- Bottom plate of a cargo drone's frame. Datum: aircraft centre (x, y), mm.
- M6 from below: spars (±177.7; 0, ±185, ±350, ±441), firewalls (±506, ±48), arm stops (±306.5, ±119.2), struts (±196, ±74), bus bars (±24, ±94).
- M6 from above: legs (±235; ±328, ±372), 4,400 N together.
- 4 mm pins: (±177.7, ±271).
- 16 mm arm pivots: (±225.2, ±130), 3,800 N sideways each.
- Arm clamps: M5 (±22; ±285, ±455), 10 mm bolt heads (±44; same y).
- Cargo socket: 32 mm, central, four M4 on a 48 circle, 150 N.
- M4 units above: (±38, ±150), (±128, ±54). M4 belly below: (±110, ±460), (±342, ±112), (±490, ±112).
- Rectifiers, 120 × 170, pass through at (±420, 0); 12 mm hose grommets at (320, 92), (-320, -92).
- 20 a year, outdoors.

The legs load the plate hardest: in a landing each pushes up with 1,100 N, 57 mm outside a spar. Over some 160 mm of 4 mm plate that is about 147 MPa, which 7075-T6 carries. Each pivot presses 3,800 N into a 16 mm hole, or 59 MPa. The folding arms' bending goes into the frame as a push in the plane of the plate, where a thin sheet is strong. The two fixed arms push up and down at their clamps, and cross ribs take that to the spars.

The plate is 1,026 × 948 mm and laser-cut. The pivot holes are then reamed and the pin holes drilled in a jig, because the arms' alignment depends on them. The M4 threads are tapped there too. Black anodising follows.

The outline is drawn in between the legs, pivots and engine ends, and windows open the areas where nothing stands. Their corners, like the outline's, have 12 mm radii. Openings of 142 × 186 mm let the rectifiers through. The clamps' bolt heads drop into 13 mm holes, so the clamps lie flat on the deck.

The model, in build123d:

```python
"""Lower deck."""

import math
from build123d import *

CLEAR = {3: 3.4, 4: 4.5, 5: 5.5, 6: 6.6, 8: 9}  # clearance holes
BELLY_SCREW = (110, 460)
FRAME_SCREWS = [(x, y) for x in (342, 490) for y in (-112, 112)]
CLAMP_T = 18
CLAMP_BOLT_Y = 44
ROOT_CLAMPS = (285, 455)  # on the fixed arms
DOWEL_D = 4
PLATE_SCREW_Y = 22
HEAD_HOLE = 13
PIVOT_R, FOLD = 260, 60
SPAR_GAP = 0.5
KNUCKLE_W = 84
PIVOT_D = 16
POST_D, POST_X = 16, 65
POST_Y = (KNUCKLE_W + POST_D) / 2
DECK_T, DECK_R = 4, 12
LOWER_OUTLINE = [(513, 122), (330, 130), (252, 158), (194, 215), (194, 275), (248, 312), (248, 386), (186, 428), (186, 456), (122, 474)]  # one quarter
LOWER_WINDOWS = [(50, 102, 0, 104), (0, 162, 172, 268), (0, 162, 358, 440), (212, 302, 0, 90)]  # x0, x1, y0, y1
SPAR_T = 10
SPAR_X = PIVOT_R * math.cos(math.radians(FOLD / 2)) - KNUCKLE_W / 2 - SPAR_GAP - SPAR_T / 2
SPAR_SCREWS = (-441, -350, -185, 0, 185, 350, 441)
RIB_AT = [r - (CLAMP_T + SPAR_T) / 2 for r in ROOT_CLAMPS]  # a cross rib behind each root clamp takes the arm's moment to the spars
STAY_X0 = 196
STAY_Y = 74
FIREWALL_X = 506
FIREWALL_SCREW_Y = 48
CARGO_D = 32
CARGO_PCD = 48
HOOP_Y = 350
SADDLE_X = 235
SADDLE_BOLT_Y = 22
RECTIFIER_X = 420
RECTIFIER_L = 120
RECTIFIER_W = 170
BAR_X = 24
BAR_FOOT_Y = 94
CONTACTOR_Y = 150
FOOT_X = 38
CONVERTER_X, CONVERTER_FOOT_Y = 128, 54
HOSE_HOLE = 12
HOSE_AT = (320, 92)


def polar(r, angle):
    return r * math.cos(math.radians(angle)), r * math.sin(math.radians(angle))


def circle_of(pcd, count=4, start=45):
    return [polar(pcd / 2, start + 360 * k / count) for k in range(count)]


def four(x, y):
    return [(x, y), (-x, y), (-x, -y), (x, -y)]


def both(points):
    """The points, and the same again half a turn round the centre."""
    return [*points, *[(-x, -y) for x, y in points]]


def at_pivots(x, y):
    """A point given from a fold pivot, along the spread arm and away from the fold, at all four folds."""
    (px, py), (ux, uy) = polar(PIVOT_R, FOLD / 2), polar(1, FOLD / 2)
    return four(px + x * ux + y * uy, py + x * uy - y * ux)


BELLY_SCREWS = both(FRAME_SCREWS) + four(*BELLY_SCREW)
ROOT_BOLTS, ROOT_SCREWS = ([p for r in ROOT_CLAMPS for p in four(x, r)] for x in (CLAMP_BOLT_Y, PLATE_SCREW_Y))
SPAR_BOLTS, FIREWALL_BOLTS = both([(SPAR_X, y) for y in SPAR_SCREWS]), four(FIREWALL_X, FIREWALL_SCREW_Y)
SADDLE_BOLTS = four(SADDLE_X, HOOP_Y - SADDLE_BOLT_Y) + four(SADDLE_X, HOOP_Y + SADDLE_BOLT_Y)
POWER_SCREWS = four(FOOT_X, CONTACTOR_Y) + four(CONVERTER_X, CONVERTER_FOOT_Y)
DECK_DOWELS = four(SPAR_X, RIB_AT[0])
LOWER_HOLES = {
    CLEAR[6]: SPAR_BOLTS + FIREWALL_BOLTS + SADDLE_BOLTS + at_pivots(POST_X, POST_Y) + four(BAR_X, BAR_FOOT_Y) + four(STAY_X0, STAY_Y),
    CLEAR[5]: ROOT_SCREWS, HEAD_HOLE: ROOT_BOLTS, HOSE_HOLE: both([HOSE_AT]), CARGO_D + 0.4: [(0, 0)],
}
LOWER_TAPS = {4: BELLY_SCREWS + POWER_SCREWS + circle_of(CARGO_PCD, 4, 0)}


def deck_blank(quarter, windows, holes):
    """One quarter's outline and windows, mirrored both ways, with the clearance holes."""
    half = [(x, -y) for x, y in quarter[::-1]] + quarter
    with BuildSketch() as blank:
        Polygon(*both(half), align=None)
        fillet(blank.vertices(), DECK_R)
        for x0, x1, y0, y1 in windows:
            x0, y0 = x0 or -x1, y0 or -y1
            with Locations(*set(four((x0 + x1) / 2, (y0 + y1) / 2))):
                RectangleRounded(x1 - x0, y1 - y0, DECK_R, mode=Mode.SUBTRACT)
        for d, places in holes.items():
            with Locations(*places):
                Circle(d / 2, mode=Mode.SUBTRACT)
    return blank.sketch


def lower_deck_blank():
    bay = (RECTIFIER_X - RECTIFIER_L / 2 - 12, RECTIFIER_X + RECTIFIER_L / 2 + 10, 0, RECTIFIER_W / 2 + 8)
    return deck_blank(LOWER_OUTLINE, [*LOWER_WINDOWS, bay], LOWER_HOLES)


blank = lower_deck_blank()
taps = LOWER_TAPS

with BuildPart() as plate:
    extrude(blank, DECK_T)
    with Locations(*at_pivots(0, 0)):
        Hole(PIVOT_D / 2)
    with Locations(*DECK_DOWELS):
        Hole(DOWEL_D / 2)
    for d, places in taps.items():
        with Locations(*places):
            Hole(d / 2)

result = plate.part
```
